The datum is the robot's elbow axis, which runs along y. x points along the forearm, z up.

- Elbow reducer: face at y = −115, pilot 255, twenty M10 on 283. Its motor, 176 square, faces it from y = −68: spigot 130, four M12 on 200.
- The forearm tube turns about a line at z = 200 in two tapered roller bearings: 220 outside at x = 172 to 210, and 190 outside at x = −190 to −158. They carry up to 16 and 13 kN at rest, and about twice that at the elbow's peak torque.
- Roll motor: axis at y = 258, z = 160, face at x = −178, spigot 110, four M8 on 145.
- Between them a layshaft runs at y = 170.9, z = 210.4, in a 52 bearing. The last wheel is 305 across. These gears run in oil, behind a cover at x = −290.
- Elbow travel: −180° to 70° about y, counted from the forearm square to the lower arm. The lower arm's buffers strike 188 from the elbow axis, one degree past either end.
- Elbow torque: 11,000 N·m at peak.
- Also fixed here: a 225 seal in front of the tube's front bearing, seated from x = 223; the mortar hose's hanger, two M8 at x = −232, z = 130 and 162 in a face at y = 384; the harness bracket, two M8 at x = 134 and 166, z = 200 in a face at y = −134. An 8 mm pin at x = −12, z = −188 sets the elbow's zero.
- 400 a year.

Two drives and a gear train must keep their places relative to each other, so I make one piece of them: a barrel for the tube, a gear case at its rear and a plate below for the elbow drive. Ductile iron, sand-cast round two cores, gives this closed shape at 400 a year.

The plate leaves 26 mm between the reducer's pilot and the motor's face, but 16 mm at four oil pockets, and two gussets tie it to the barrel. The barrel is cored hollow.

The gear case has a rim 21 mm wide at the joint, for twelve M6 cover screws, and thins to 11 mm behind it. A 178 mm radius round the forearm line clears the 305 mm wheel. Two 8 mm dowel holes place the cover, which holds the layshaft's other bearing.

Cast lugs meet the buffers, so a crash doesn't load the reducer alone. The tube's two bearing seats are bored from opposite ends; their alignment rests on the fixture and has to be checked.

CAD program (build123d, mm):

```python
"""Elbow housing."""

import math
from collections import namedtuple
from build123d import *

WAYS = {"+X": Vector(1, 0, 0), "-X": Vector(-1, 0, 0), "+Y": Vector(0, 1, 0), "-Y": Vector(0, -1, 0), "+Z": Vector(0, 0, 1), "-Z": Vector(0, 0, -1)}
PITCH = {3: 0.5, 4: 0.7, 5: 0.8, 6: 1, 8: 1.25, 10: 1.5, 12: 1.75, 16: 2, 17: 1, 20: 2.5, 23: 1, 24: 3, 36: 2, 40: 1.5, 130: 2}
MIDDLE = [(0, 0)]
Cut = namedtuple("Cut", "kind out level at d depth")
Stop = namedtuple("Stop", "centre way radius top")
Gear = namedtuple("Gear", "module teeth low high")
Motor = namedtuple("Motor", "name sold side length cover flange spigot circle screw shaft reach key end_screw grams")
Reducer = namedtuple("Reducer", "name sold body rim length rim_from rim_to circle count screw carrier out_circle out_count out_screw hollow grams dowel", defaults=[None])


def polar(r, angle, centre=(0, 0)):
    return centre[0] + r * math.cos(math.radians(angle)), centre[1] + r * math.sin(math.radians(angle))


def ring(circle, count, first=0, centre=(0, 0)):
    return [polar(circle / 2, first + 360 * k / count, centre) for k in range(count)]


def grid(u, v, centre=(0, 0)):
    return [(centre[0] + a * u / 2, centre[1] + b * v / 2) for a, b in ((1, 1), (-1, 1), (-1, -1), (1, -1))]


def swung(corners, way, centre=(0, 0)):
    """Corners that are given along and across a ray from a centre."""
    return [(*polar(across, way + 90, polar(along, way, centre)), *radius) for along, across, *radius in corners]


def bearing_of(a, b):
    return math.degrees(math.atan2(b[1] - a[1], b[0] - a[0]))


def centres(a, b):
    return a.module * (a.teeth + b.teeth) / 2


ARM_LENGTH = 1135
ELBOW_RISE = 200
RANGES = ((-170, 170), (-65, 85), (-180, 70), (-300, 300), (-130, 130), (-360, 360))  # travel of the robot's six axes in degrees; the elbow is the third
STOCK, DRAFT, LEAD_IN = 3, 1.5, 0.8  # machining stock and draft of the castings; chamfer at a seat's mouth
TIGHT = 0.04
SNUG = 0.012
MARK = (5, 3)  # the drilled zero marks that face each other across axes 1, 4, 5 and 6; axes 2 and 3 are zeroed by a pin through two lugs
MAIN_MOTOR = Motor("Main motor", "AC servo motor 400 V 6 kW 32 Nm, 40 Nm at standstill, 115 Nm peak, 4000 rpm at most, with resolver, thermistor and 24 V 50 Nm brake",
                   176, 305, 62, 20, 130, 200, 12, 32, 58, (10, 3), 10, 30000)
ROLL_MOTOR = Motor("Roll motor", "AC servo motor 400 V 3 kW 17 Nm, 3000 rpm at most, with a ground, crowned pinion and an end journal, resolver, thermistor and 24 V 25 Nm brake",
                   130, 280, 56, 14, 110, 145, 8, 34, 138, None, None, 14000)
SPIGOT = 6
MOTOR_WALLS = {1: SPIGOT + 1, 2: 28, 3: 27, 4: 28}  # how deep each axis's motor pilot is bored
REDUCER_3 = Reducer("Elbow reducer", "cycloidal reducer size 500, 201:1, with input gear", 255, 310, 117, 20, 50, 283, 20, 10, 215, 170, 12, 16, 50, 42000, (10, polar(85, 15)))
ZERO_PIN_3 = (-12, -188)
ELBOW_SIDE = -115
ELBOW = (0, ARM_LENGTH)
DAMPER = (56, 36, 26)
STOP_3 = Stop(ELBOW, -90, 188, -142)
LUG_WIDTH = 48
OVERRUN = 1
STOP_REACH = LUG_WIDTH / 2 + DAMPER[2]
HOUSING_STOPS = [(STOP_3.way + RANGES[2][1] + OVERRUN, 1), (STOP_3.way + RANGES[2][0] - OVERRUN, -1)]
ROLL, MOTOR_4 = (0, ELBOW_RISE), (258, 160)
BARREL_FRONT, CASE_FRONT, CASE_FLOOR, CASE_BACK, CASE_R, CASE_WALL = 240, -172, -205, -290, 178, 21
CASE_CORNERS, CASE_CORNER_R = [(303, 115), (306, ELBOW_RISE), (305, 232)], 62
BARREL = [(0, CASE_FLOOR), (170, CASE_FLOOR), (134, -115, 120), (127, 150, 20), (132, 165, 10), (131, BARREL_FRONT + 2), (0, BARREL_FRONT + 5)]
HUB_PLATE = [(-186, ELBOW_RISE), (-180, -70, 80), (-80, -166, 120), (80, -166, 120), (210, -70, 60), (216, ELBOW_RISE)]
GUSSET = [(-80, -150), (-60, -150), (70, 95), (70, 130), (-80, 130)]
CASE_RIB = [(CASE_FRONT - 8, 100), (-96, 100), (-96, 128), (CASE_FRONT - 8, 189)]
CASE_LEDGE, LEDGE_TOP = [(CASE_FRONT - 10, 100), (CASE_FRONT + 6, 100), (CASE_FRONT + 6, 332, 20), (CASE_FRONT - 10, 352)], 252  # across the front, over motor 4
ROLL_PINION, LAY_WHEEL = Gear(1.25, 17, -122, -94), Gear(1.25, 144, 0, 26)
LAY_PINION, TUBE_WHEEL = Gear(2.5, 17, -271, -207), Gear(2.5, 120, -19, 41)
LAY_BEARING = (25, 52, 15)
LAY_SPAN = (centres(LAY_PINION, TUBE_WHEEL), math.dist(ROLL, MOTOR_4), centres(ROLL_PINION, LAY_WHEEL))
LAY = polar(LAY_SPAN[0], bearing_of(ROLL, MOTOR_4) + math.degrees(math.acos((LAY_SPAN[0] ** 2 + LAY_SPAN[1] ** 2 - LAY_SPAN[2] ** 2) / (2 * LAY_SPAN[0] * LAY_SPAN[1]))), ROLL)
FRONT_BEARING, REAR_BEARING, FRONT_BEARING_AT, REAR_BEARING_AT = (160, 220, 38), (140, 190, 32), 172, -190
HOUSING_LAND_3 = Cut("land", "-Y", ELBOW_SIDE, MIDDLE, 322, 14)
HOUSING_PILOT_3 = Cut("seat", "-Y", ELBOW_SIDE, MIDDLE, REDUCER_3.body, 21)
HOUSING_TAPS_3 = Cut("tap", "-Y", ELBOW_SIDE, ring(REDUCER_3.circle, REDUCER_3.count), 10, 18)
HOUSING_MOTOR_3 = Cut("land", "+Y", -68, MIDDLE, MAIN_MOTOR.side + 4, 4)
HOUSING_LUG = [(160, STOP_REACH, 4), (206, STOP_REACH, 4), (188, STOP_REACH + 46, 8), (146, STOP_REACH + 46, 8)]
LUG_SWEEP = [(150, -133), (226, -139, 5), (230, -190), (150, -190)]  # the gear case is relieved where the arm's lug swings by
HOUSING_ZERO = Cut("ream", "-Y", -99, [ZERO_PIN_3], 8, 24)
HOUSING_MARK = Cut("drill", "+Z", ELBOW_RISE + 131.5, [(BARREL_FRONT - 8, 0)], *MARK)
HOUSING_CLIP_LAND = Cut("land", "-Y", -134, [(150, ELBOW_RISE)], 76, 4)
HOUSING_CLIP_TAPS = Cut("tap", "-Y", HOUSING_CLIP_LAND.level, grid(32, 0, HOUSING_CLIP_LAND.at[0])[:2], 8, 14)
HOUSING_LIFT_TAPS = Cut("tap", "-Y", -121, [(-170, -20), (182, -48)], 8, 20)
HOUSING_DRAIN, HUB_PLATE_HOLES = Cut("tap", "+Y", -69, [polar(116, 258.75)], 12, 20), 58  # the oil of axis 3 is pumped in and drawn off here
HOUSING_LEVEL = Cut("tap", "+Y", HOUSING_MOTOR_3.level + HOUSING_MOTOR_3.depth, [polar(108, 11.25)], 12, 25)  # its vent, and its level with the forearm level
HOUSING_OIL_ROOMS = Cut("spot", "-Y", ELBOW_SIDE + HOUSING_PILOT_3.depth, [polar(91, way) for way in (5, 90, 180, 264)], 68, 10)  # between the motor's screws
HOUSING_DRAIN_SPOT = Cut("spot", "+Y", HOUSING_DRAIN.level + 2, HOUSING_DRAIN.at, 22, 2)
ELBOW_RING, HANGER_RISE = (-232, 38), 108
HOUSING_RING_LAND = Cut("land", "+Y", 384, [(ELBOW_RING[0], ELBOW_RING[1] + HANGER_RISE + 12)], 140, 5)
HOUSING_RING_TAPS = Cut("tap", "+Y", 384, [(ELBOW_RING[0], ELBOW_RING[1] + HANGER_RISE + z) for z in (-16, 16)], 8, 14)
HOUSING_NOSE = Cut("land", "+X", BARREL_FRONT, [ROLL], 272, 5)
HOUSING_SEAL = Cut("seat", "+X", BARREL_FRONT, [ROLL], 225, 17)
HOUSING_FRONT_SEAT = Cut("seat", "+X", BARREL_FRONT - 17, [ROLL], FRONT_BEARING[1] - TIGHT, BARREL_FRONT - 17 - FRONT_BEARING_AT)
HOUSING_MOTOR_4 = Cut("land", "+X", -178, [MOTOR_4], ROLL_MOTOR.side + 4, 12)
HOUSING_REAR_SEAT = Cut("seat", "-X", CASE_FLOOR, [ROLL], REAR_BEARING[1] - TIGHT, REAR_BEARING_AT + REAR_BEARING[2] - CASE_FLOOR)
HOUSING_LAY_SEAT = Cut("seat", "-X", CASE_FLOOR, [LAY], LAY_BEARING[1] + SNUG, LAY_BEARING[2])
HOUSING_LAY_RELIEF = Cut("spot", "-X", CASE_FLOOR + HOUSING_LAY_SEAT.depth, [LAY], 44, 2)
CASE_SCREWS = [polar(CASE_R - 11, way, ROLL) for way in (80, 118, 156, 194, 232, 270)] + [(150, 47), (310, 65), (355, 165), (345, 264), (240, 306), (135, 336)]
CASE_DOWELS = [polar(CASE_R - 11, 175, ROLL), (356, 215)]
HOUSING_COVER_TAPS = Cut("tap", "-X", CASE_BACK, CASE_SCREWS, 6, 16)
HOUSING_DOWELS = Cut("ream", "-X", CASE_BACK, CASE_DOWELS, 8, 10)
HOUSING_OIL = Cut("tap", "+X", CASE_FRONT, [(170, 290), (160, 90)], 8, 36)
CASE_TAPS = [(Pos(0, 0, ELBOW_RISE) * Rot(-16.2, 0, 0), Cut("tap", "+Z", CASE_R, [(CASE_BACK + 10, 38 + 96 * k) for k in range(3)], 8, 10)),
             (Location(), Cut("tap", "+Y", 367, [(CASE_BACK + 14, 232)], 8, 10))]
BARREL_MARK, BARREL_MARK_AT = Cut("drill", "+Z", 129.5, [(58, 0)], *MARK), Pos(0, 0, ELBOW_RISE) * Rot(-70, 0, 0)
LEAD_WAY = 135
LEAD_TAP, LEAD_TAP_AT = Cut("tap", "+Z", CASE_R, [(CASE_BACK + 12, 0)], 6, 12), Pos(0, 0, ELBOW_RISE) * Rot(LEAD_WAY - 90, 0, 0)
BUNDLE_WAY = 33
BUNDLE_HOLE, BUNDLE_AT = Cut("drill", "+Z", 128.5, [(150, 0)], 6.5, 10), Pos(0, 0, ELBOW_RISE) * Rot(BUNDLE_WAY - 90, 0, 0)


def level(axis, at):
    """The plane across an axis, with x and y (across Z), x and z (across Y) or y and z (across X) as its own axes."""
    return {"X": Plane.YZ.offset(at), "Y": Plane.XZ.offset(-at), "Z": Plane.XY.offset(at)}[axis[-1]]


def point(axis, at, place=(0, 0)):
    return level(axis, at).from_local_coords(place)


def facing(out, at, place=(0, 0), turn=0):
    """Where a piece stands whose own z looks out of a face."""
    return Plane(point(out, at, place), WAYS["+Y" if out[1] == "X" else "+X"], WAYS[out]).location * Rot(0, 0, turn)


def outline(corners):
    """A polygon; a corner's third number is its radius."""
    turning = sum(a[0] * b[1] - b[0] * a[1] for a, b in zip(corners, corners[1:] + corners[:1]))
    with BuildSketch() as sketch:
        Polygon(*[corner[:2] for corner in corners[::1 if turning > 0 else -1]], align=None)
        for u, v, *radius in corners:
            if radius:
                fillet(sketch.vertices().sort_by_distance((u, v, 0))[0], radius[0])
    return sketch.sketch


def discs(d, places=MIDDLE):
    with BuildSketch() as sketch, Locations(*places):
        Circle(d / 2)
    return sketch.sketch


def oblong(width, height, radius, place=(0, 0)):
    with BuildSketch() as sketch, Locations(place):
        RectangleRounded(width, height, radius)
    return sketch.sketch


def belt(*wheels):
    """The outline round circles (centre, radius) that are listed against the clock."""
    pairs = list(zip(wheels, wheels[1:] + wheels[:1]))
    normals = [bearing_of(a, b) - math.degrees(math.acos((r - s) / math.dist(a, b))) for (a, r), (b, s) in pairs]
    with BuildSketch() as sketch:
        with BuildLine():
            for ((a, r), (b, s)), leaves, arrives in zip(pairs, normals, normals[-1:] + normals[:-1]):
                CenterArc(a, r, arrives, (leaves - arrives) % 360)
                Line(polar(r, leaves, a), polar(s, leaves, b))
        make_face()
    return sketch.sketch


def raised(sketch, axis, start, end, draft=0, edge=0, mode=Mode.ADD):
    """Extrudes a sketch along an axis, with draft, and with a radius round its far face."""
    way = WAYS["+" + axis[-1]] * (1 if end > start else -1)
    with BuildPart() as feature:
        extrude([face if face.normal_at().dot(way) > 0 else -face for face in (level(axis, start) * sketch).faces()], abs(end - start), taper=draft)
        if edge:
            fillet(feature.edges().group_by(Axis((0, 0, 0), way))[-1], edge)
    add(feature.part, mode=mode)


def spun(corners, axis="Z", place=(0, 0), mode=Mode.ADD):
    """Revolves a section (radius, level) about an axis through a place."""
    with BuildPart() as feature:
        revolve(Plane.XZ * outline(corners), Axis.Z)
    add(facing("+" + axis, 0, place) * feature.part, mode=mode)


def pilot_hole(cut):
    """Diameter and depth of the drill that makes a hole, or goes before its tap or reamer."""
    if cut.kind == "tap":
        return round(cut.d - PITCH[cut.d], 1), cut.depth + 2 * PITCH[cut.d]
    return (cut.d - (0.2 if cut.d < 13 else 0.5), cut.depth + 1) if cut.kind == "ream" else (cut.d, cut.depth)


def machined(*cuts, drill_point=140):
    """Takes lands, seats and holes out of the piece."""
    tools = []
    for cut in cuts:
        r, (core, deep) = cut.d / 2, pilot_hole(cut)
        tip = [(core / 2, -deep), (0, -deep - (core / 2 * math.tan(math.radians(90 - drill_point / 2)) if core <= 25 else 0))]
        section = {"land": [(0, cut.depth + 0.5), (r, cut.depth + 0.5), (r, 0), (0, 0)],
                   "seat": [(0, 0.1), (r + LEAD_IN + 0.1, 0.1), (r, -LEAD_IN), (r, -cut.depth), (0, -cut.depth)],
                   "spot": [(0, 1), (r, 1), (r, -cut.depth), (0, -cut.depth)],
                   "drill": [(0, 1), (r, 1), *tip]}.get(cut.kind, [(0, 1), (r, 1), (r, -cut.depth), (core / 2, -cut.depth), *tip])
        with BuildPart() as tool:
            revolve(Plane.XZ * outline(section), Axis.Z)
        tools += [facing(cut.out, cut.level, place) * tool.solid() for place in cut.at]
    add(tools, mode=Mode.SUBTRACT)


def askew(place, *cuts):
    """Holes from a slanted jig on the drill press."""
    with Locations(place):
        machined(*cuts, drill_point=118)


def drilled_on(cut, depth):
    """The core hole of a thread, drilled on as a passage."""
    return cut._replace(kind="drill", d=pilot_hole(cut)[0], depth=depth)


def motor_cuts(land, motor, wall):
    """The pilot and the four threads under a motor's flange."""
    return [Cut("seat", land.out, land.level, land.at, motor.spigot, wall),
            Cut("tap", land.out, land.level, ring(motor.circle, 4, 45, land.at[0]), motor.screw, 1.5 * motor.screw + 1)]


def motor_seat(land, motor, wall):
    raised(oblong(land.d, land.d, 12, land.at[0]), land.out, land.level, land.level + land.depth + 0.5, mode=Mode.SUBTRACT)
    machined(*motor_cuts(land, motor, wall))


def cored(skin, *cores):
    add(skin)
    for core in cores:
        add(core, mode=Mode.SUBTRACT)


def case_outline(inset=0):
    return belt((ROLL, CASE_R - inset), *[(corner, CASE_CORNER_R - inset) for corner in CASE_CORNERS])


def housing_skin():
    with BuildPart() as part:
        raised(case_outline(), "X", CASE_BACK - 6, CASE_FRONT, 0, 32)
        raised(outline([(CASE_BACK - 2, 10), (CASE_FRONT - 5, 10), (CASE_FRONT - 1, ELBOW_RISE), (CASE_FRONT - 5, 390), (CASE_BACK - 2, 390), (CASE_BACK - 5.5, ELBOW_RISE)]),
               "Y", -200, 400, mode=Mode.INTERSECT)
        spun(BARREL, "X", ROLL)
        spun(LUG_SWEEP, "Y", mode=Mode.SUBTRACT)
        for z in (108, ELBOW_RISE + 10):  # pad for the hose ring
            raised(oblong(48, 60, 8, (ELBOW_RING[0], HOUSING_RING_LAND.level - 26)), "Z", ELBOW_RISE, z, DRAFT, 4)
        for z in (ELBOW_RISE - 4, ELBOW_RISE + 16):  # rib from the barrel to motor 4
            raised(outline(CASE_RIB), "Z", ELBOW_RISE, z, 3)
        raised(outline(CASE_LEDGE), "Z", ELBOW_RISE, LEDGE_TOP, DRAFT)
        spun([(0, -100), (42, -100), (33, HOUSING_CLIP_LAND.level - 2), (0, HOUSING_CLIP_LAND.level - STOCK)], "Y", HOUSING_CLIP_LAND.at[0])
        raised(oblong(44, 24, 8, (-14, -88)), "Z", -150, -204, 3, 4)  # calibration lug
        for way, side in HOUSING_STOPS:
            raised(outline(swung([(along, side * across, radius) for along, across, radius in HOUSING_LUG], way)), "Y", -100, -CASE_R)
        with BuildPart():  # the plate between reducer 3 and its motor
            raised(outline(HUB_PLATE), "Y", -130, -55)
            raised(outline([(-117, -170), (-68, -170), (-62, ELBOW_RISE), (-123.5, ELBOW_RISE)]), "X", -230, 230, mode=Mode.INTERSECT)
        for x in (-140, 140):
            with BuildPart():
                raised(outline(GUSSET), "X", x - 20, x + 20)
                raised(outline([(x - 7, -110, 5), (x + 7, -110, 5), (x + 14, 130), (x - 14, 130)]), "Y", -100, 100, mode=Mode.INTERSECT)
        raised(outline([(-124, -200), (124, -200), (116, 108, 12), (-116, 108, 12)]), "Y", HOUSING_MOTOR_3.level + HOUSING_MOTOR_3.depth, 150, mode=Mode.SUBTRACT)  # room for motor 3
    return part.part


def housing_cores():
    front, rear = FRONT_BEARING[1] / 2 - STOCK, REAR_BEARING[1] / 2 - STOCK
    with BuildPart() as part:
        raised(case_outline(CASE_WALL), "X", CASE_BACK - 60, CASE_FLOOR, 0, 4)
        spun([(0, CASE_FLOOR - 5), (rear, CASE_FLOOR - 5), (rear, -161), (86, -161), (86, -140), (78, -125), (78, 125), (98, 160), (98, 175), (front, 175),
              (front, BARREL_FRONT + 60), (0, BARREL_FRONT + 60)], "X", ROLL)
        with BuildPart():  # the barrel's hollow, clear of reducer 3 and its motor
            spun([(0, -142), (122, -142, 16), (115, 112, 16), (0, 112)], "X", ROLL)
            raised(outline([(130, 120), (-50, 120, 20), (-84, 160, 20), (-88, 215, 20), (-130, 235), (-130, 330), (130, 330)]), "X", -150, 150, mode=Mode.INTERSECT)
        raised(case_outline(11), "X", CASE_BACK + 24, CASE_FLOOR - 6, 0, 4)
    with BuildPart() as hub:
        raised(discs(REDUCER_3.body - 2 * STOCK), "Y", ELBOW_SIDE - 30, ELBOW_SIDE + HOUSING_PILOT_3.depth - STOCK, 0, 3)
    return part.part, hub.part


with BuildPart() as part:
    cored(housing_skin(), *housing_cores())
    split(bisect_by=level("X", CASE_BACK))
    machined(HOUSING_LAND_3, HOUSING_PILOT_3, HOUSING_TAPS_3, HOUSING_OIL_ROOMS, HOUSING_ZERO, HOUSING_CLIP_LAND, HOUSING_CLIP_TAPS, HOUSING_LIFT_TAPS, drilled_on(HOUSING_LIFT_TAPS, HUB_PLATE_HOLES))
    motor_seat(HOUSING_MOTOR_3, MAIN_MOTOR, MOTOR_WALLS[3])
    machined(HOUSING_DRAIN_SPOT, HOUSING_DRAIN, drilled_on(HOUSING_DRAIN, HUB_PLATE_HOLES), HOUSING_RING_LAND, HOUSING_RING_TAPS, HOUSING_NOSE, HOUSING_SEAL, HOUSING_FRONT_SEAT, HOUSING_OIL)
    motor_seat(HOUSING_MOTOR_4, ROLL_MOTOR, MOTOR_WALLS[4])
    machined(HOUSING_REAR_SEAT, HOUSING_LAY_SEAT, HOUSING_LAY_RELIEF, HOUSING_COVER_TAPS, HOUSING_DOWELS, HOUSING_LEVEL, HOUSING_MARK)
    askew(LEAD_TAP_AT, LEAD_TAP)
    askew(BUNDLE_AT, BUNDLE_HOLE)
    askew(BARREL_MARK_AT, BARREL_MARK)
    for place, taps in CASE_TAPS:
        askew(place, taps)

result = part.part
```
